- A plastic socket lies on the outside of a belt's 2 mm mesh back. This piece ties it to the belt.
- Datum: the middle of the back, and the belt's lower edge.
- The socket has an upright bar at each side, 3.6 mm wide, 7 mm deep and leaning out 8°, centred at height 52 and 32 mm from the middle. Socket and bars stand 1.1 mm off the mesh. The slot inside each bar is 3 mm wide and 33.5 mm long.
- Just outside each bar, and leaning with it, the mesh has a slit of 3 × 32 mm.
- Stitching is possible 49 and 70 mm from the middle, where stiffened casings run up the belt.
- The socket is pulled down with up to 245 N, and up with 165 N.
- The wearer's clothing rubs on the inside; sweat, hand washing.
- One a belt, 5,000 a year.

A separate loop at each side would need two pieces, with ends hidden under the socket. One strap does both. It lies behind the socket, comes up through each slot, goes over the bar and down through the mesh, and runs on along the body side to the casing.

It is 30 mm polyester webbing, 1 mm thick. It crosses slot and slit 8° off square and so takes 30.3 mm of their length, which leaves 3.2 mm in the slot and 1.7 mm in the slit. Each side carries about half of the 245 N. Polyester stretches little when wet, so the socket stays put.

Each end reaches about 72 mm from the middle, just past the outer line of stitching, so two tacks hold it through the casing rather than through bare mesh. Both edges are selvedges. The strap is only cut to length with a hot rule, which seals its ends.

The model, in build123d:

```python
"""Socket loop.

The origin is in the middle of the back, 51 mm above the belt's lower edge, and halfway through the strap where it lies on the mesh.
x points to the wearer's right, y up the belt, and z away from the wearer."""

import math
from collections import namedtuple
from itertools import pairwise
from build123d import *

TAPE = 0.5
WEB = 1
BROAD = 30
PLAY = 0.1  # between cloth and what it runs over
EYE_SLOPE = 30  # at which a loop closes behind its bar
LOCK_SLOPE = 45
LOCK_WEDGE = 35
BELT_Z, BELT_Y, BELT_LEAN = 436, -121, 5  # its lower edge at the back; it narrows upward
BELT_PLY = 2
PLAN_H = 40  # the height at which the plan holds
BELT_PLAN = ((48, 24, 55), (52, 24, 55), (9, 16, 40), (35, 26, 42), (24, 25, 70), (36, 65, 85))  # flat, turn, radius
FOOT_TIP = 33
FOOT_HALF = 21.5
FOOT_TAPER = 8
SOCKET_BACK = 1.1
SOCKET_WALL = 3
FOOT_PLAY = 0.3
EAR_SLOT, EAR_BAR, EAR_BAR_H, EAR_FROM, EAR_TO = 3, 3.6, 7, 35, 68.5  # for 30 webbing
SNAP_HOLE = 3.2


def sin(angle):
    return math.sin(math.radians(angle))


def cos(angle):
    return math.cos(math.radians(angle))


def tan(angle):
    return math.tan(math.radians(angle))


def frame(origin, ahead, out):
    """A place with its y ahead and its z out."""
    return Plane(origin, x_dir=Vector(ahead).cross(Vector(out)), z_dir=out).location


def facet(point, yaw, lean):
    """A place on the wearer that faces yaw from straight back toward his right, and leans in at the top."""
    return Pos(point) * Rot(0, 0, yaw) * Rot(90 - lean, 0, 0)


def left(place):
    """The same place on the wearer's other side."""
    p = Plane(place)
    return frame(*((-v.X, v.Y, v.Z) for v in (p.origin, p.y_dir, p.z_dir)))


def within(place, point):
    return (place.inverse() * Pos(point)).position


Bend = namedtuple("Bend", "line angle radius before")
Cutting = namedtuple("Cutting", "pattern drape low thick mirrored")


class Drape:
    """How a flat pattern lies when it is worn: flat panels joined by round bends, walked out arm by arm from its home."""

    def __init__(self, home, heading=0):
        self.home, self.arms, self.ends = home, [], []
        self.arm(heading)

    def arm(self, heading):
        self.lie = Location()
        self.arms.append([])
        self.ends.append(Rot(0, 0, heading))
        return self

    @property
    def here(self):
        return self.home * self.lie * self.ends[-1]

    def on(self, length):
        self.ends[-1] *= Pos(0, length)
        return self

    @staticmethod
    def rolled(bend, arc):
        """The lie of the cloth so far into a bend."""
        up = math.copysign(bend.radius, bend.angle)
        return bend.before * bend.line * Pos(0, 0, up) * Rot(math.degrees(arc / up), 0, 0) * Pos(0, -arc, -up) * bend.line.inverse()

    @staticmethod
    def arc(bend):
        return bend.radius * math.radians(abs(bend.angle))

    def fold(self, angle, radius, skew=0):
        """Bends here, outward if the angle is positive."""
        bend = Bend(self.ends[-1] * Rot(0, 0, skew), angle, radius, self.lie)
        self.arms[-1].append(bend)
        self.lie = self.rolled(bend, self.arc(bend))
        return self.on(self.arc(bend) / cos(skew))

    def loop(self, way, radius, gap, skew=0, slope=EYE_SLOPE, ease=2.5):
        """Goes round a bar and comes back to lie gap from itself."""
        drop = radius * (1 + cos(slope)) - ease * (1 - cos(slope)) - gap
        return self.fold(way * (180 + slope), radius, skew).on(drop / sin(slope) / cos(skew)).fold(-way * slope, ease, skew)

    def locked(self, way):
        """From under the heel of a ladder lock's lip: up to the bar, round it, and down to turn in between the lip and the loaded run."""
        self.fold(LOCK_SLOPE, way.run).on(way.rise).fold(180 + LOCK_WEDGE, way.eye)
        return self.on(way.fall).fold(-LOCK_SLOPE - LOCK_WEDGE, way.tail)

    def onto(self, place, radius, level=0):
        """Runs on until it can bend into the plane of that place; or, as a layer at that level, along cloth that does so."""
        plane = Plane(self.here.inverse() * place * Pos(0, 0, level))
        out = plane.z_dir * math.copysign(1, plane.z_dir.Z)
        skew = math.degrees(math.atan(-out.X / out.Y))
        angle = math.degrees(math.atan2(-out.Y / cos(skew), out.Z))
        radius -= level * math.copysign(1, angle)
        return self.on(plane.origin.dot(out) / out.Y - radius * tan(abs(angle) / 2) / cos(skew)).fold(angle, radius, skew)

    def up_to(self, place):
        """Runs on to the x axis of that place."""
        here = Plane(place.inverse() * self.here)
        return self.on(-here.origin.Y / here.y_dir.Y)

    def flat(self, place):
        """Where a place on the present panel lies in the pattern."""
        return (self.home * self.lie).inverse() * place

    def seat(self, spot):
        """Where a place in the pattern lies when worn."""
        lie = Location()
        for arm in self.arms:
            for bend in arm:
                past = within(bend.line, spot.position).Y
                if past <= 0:
                    break
                lie = self.rolled(bend, min(past, self.arc(bend)))
        return self.home * lie * spot

    def panels(self, pattern):
        """The pattern in parts: (faces, lie) where it is flat, and (faces, bend, from, to) where it is bent."""
        def parted(faces, bend, past):
            knife = Plane(bend.line * Pos(0, past) * Rot(-90, 0, 0))
            halves = [half for face in faces for half in face.split(knife, Keep.BOTH) if half]
            halves = [f for half in halves for f in (half if isinstance(half, list) else half.faces())]
            return ([f for f in halves if (knife.to_local_coords(f.center()).Z > 0) == beyond] for beyond in (False, True))

        base, flats, rounds = pattern.faces(), [], []
        for arm in filter(None, self.arms):
            base, rest = parted(base, arm[0], 0)
            for bend, following in zip(arm, [*arm[1:], None]):
                steps = math.ceil(abs(bend.angle) / 110)
                for start, end in pairwise(self.arc(bend) * k / steps for k in range(steps + 1)):
                    zone, rest = parted(rest, bend, end)
                    rounds.append((zone, bend, start, end))
                zone, rest = parted(rest, following, 0) if following else (rest, [])
                flats.append((zone, self.rolled(bend, self.arc(bend))))
        return [(base, Location()), *flats], rounds


def curled(face, bend, start, end, low, thick):
    """A part of a pattern that lies in a bend: a tube's wall, cut square to its surface."""
    up, middle = math.copysign(bend.radius, bend.angle), (start + end) / 2
    inner, outer = sorted(abs(up - level) for level in (low, low + thick))
    face = face.moved(bend.line.inverse())

    def seen_from_axis(wire, depth):
        edges = []
        for edge in wire.order_edges():
            run = edge @ 1 - edge @ 0
            steps = 1 if edge.geom_type == GeomType.LINE and min(abs(run.X), abs(run.Y)) < 1e-6 else 12
            flat = [edge @ (k / steps) for k in range(steps + 1)]
            points = [(p.X, depth * math.tan((p.Y - middle) / bend.radius), -math.copysign(depth, up)) for p in flat]
            edges.append(Edge.make_line(*points) if steps == 1 else Edge.make_spline(points, parameters=list(range(steps + 1))))
        return Wire(edges)

    box = face.bounding_box()
    end_plane = Plane((box.min.X - 1, 0, 0), x_dir=(0, 0, up), z_dir=(1, 0, 0))
    wall = Solid.make_cylinder(outer, box.size.X + 2, end_plane) - Solid.make_cylinder(inner, box.size.X + 2, end_plane)
    outline, *holes = [Solid.make_loft([seen_from_axis(wire, depth) for depth in (inner / 2, outer * 1.1)], True)
                       for wire in (face.outer_wire(), *face.inner_wires())]
    part = (wall & outline).cut(*holes) if holes else wall & outline
    return [s.moved(bend.before * bend.line * Pos(0, 0, up) * Rot(math.degrees(middle / up), 0, 0)) for s in part.solids()]


def cloth_parts(pattern, drape, low, thick):
    flats, rounds = drape.panels(pattern)
    return ([Solid.extrude(face.moved(lie * Pos(0, 0, low)), Plane(lie).z_dir * thick) for faces, lie in flats for face in faces]
            + [solid for faces, *bend in rounds for face in faces for solid in curled(face, *bend, low, thick)])


def draped(pattern, drape, low, thick):
    """The pattern cut from cloth so thick, and laid along the drape with its underside at level low."""
    with BuildPart() as cloth:
        add(cloth_parts(pattern, drape, low, thick))
    cloth.part.cutting = Cutting(pattern, drape, low, thick, False)
    return cloth.part


def walked(plan, start):
    """The middle of each flat of a plan that starts at the back and goes round the right side to the front: x, y, yaw, girth."""
    x, y, yaw, girth, middles = 0, start, 0, 0, []
    for flat, turn, radius in plan:
        half = flat / 2 * bool(middles)
        middles.append((x + half * cos(yaw), y + half * sin(yaw), yaw, girth + half))
        x += flat * cos(yaw) + radius * (sin(yaw + turn) - sin(yaw))
        y += flat * sin(yaw) + radius * (cos(yaw) - cos(yaw + turn))
        yaw, girth = yaw + turn, girth + flat + radius * math.radians(turn)
    return [*middles, (0, y, yaw, girth + x)]


BACK = facet((0, BELT_Y, BELT_Z), 0, BELT_LEAN)
_, PLAN_Y, PLAN_Z = (BACK * Pos(0, PLAN_H)).position
BELT_FLATS = walked(BELT_PLAN, PLAN_Y)
FACETS = [facet((x, y, PLAN_Z), yaw, BELT_LEAN) * Pos(0, -PLAN_H) for x, y, yaw, _ in BELT_FLATS]


def sided(place, side):
    return place if side > 0 else left(place)


def foot_side(h, more=0):
    """Half the width, at height h, of the tapered foot that the socket holds, and more. The side bars follow the same line."""
    return FOOT_HALF + (h - FOOT_TIP) * tan(FOOT_TAPER) + more


EAR_H, EAR_REACH = (EAR_FROM + EAR_TO) / 2, FOOT_PLAY + SOCKET_WALL + EAR_SLOT + EAR_BAR
EAR = Pos(foot_side(EAR_H, EAR_REACH - EAR_BAR / 2), EAR_H) * Rot(0, 0, -FOOT_TAPER)


def socket_loop_lie():
    """One strap behind the socket: up through each slot, over the side bar, down through the mesh, and on behind the casing,
    whose two tacks hold it. Gives the place of the right slit too."""
    bend, reach = 1.5, (EAR_BAR + WEB) / 2 + 2 * PLAY
    rise = SOCKET_BACK + EAR_BAR_H + PLAY - 2 * bend
    fall = rise + WEB / 2 - INSIDE
    loop = Drape(BACK * Pos(0, EAR_H - rise * tan(FOOT_TAPER), WEB / 2), -90)
    for side in (1, -1):
        skew = -side * FOOT_TAPER
        (loop if side > 0 else loop.arm(90)).up_to(BACK * sided(EAR * Pos(-reach - bend, 0) * Rot(0, 0, -90), side))
        for run, angle in ((0, 90), (rise, -90), (2 * (reach - bend), -90), (fall, 90)):
            loop.on(run / cos(skew)).fold(angle, bend, skew)
        loop.onto(sided(FACETS[1], side) * Pos(0, 0, INSIDE), BELT_PLAN[0][2] + INSIDE).on(2)
    through = within(BACK * EAR, loop.seat(loop.arms[0][3].line).position)
    return loop, EAR * Pos(through.X, through.Y)


INSIDE = -BELT_PLY - TAPE - WEB / 2  # the level of webbing on the body side of the belt
SOCKET_LOOP, SOCKET_SLIT = socket_loop_lie()
drape = SOCKET_LOOP
width = BROAD
thick = WEB
corners = (0, 0)
holes = ()
ends = None

ends = ends or drape.ends
with BuildSketch() as pattern:
    with Locations(Pos((ends[0].position + ends[1].position) / 2) * Rot(ends[0].orientation)):
        Rectangle(width, (ends[0].position - ends[1].position).length)
    for end, radius in zip(ends, corners):
        if radius:
            fillet(pattern.vertices().sort_by_distance(end.position)[:2], radius)
    for hole in holes:
        with Locations(hole):
            Circle(SNAP_HOLE / 2, mode=Mode.SUBTRACT)

result = draped(pattern.sketch, drape, -thick / 2, thick)
```
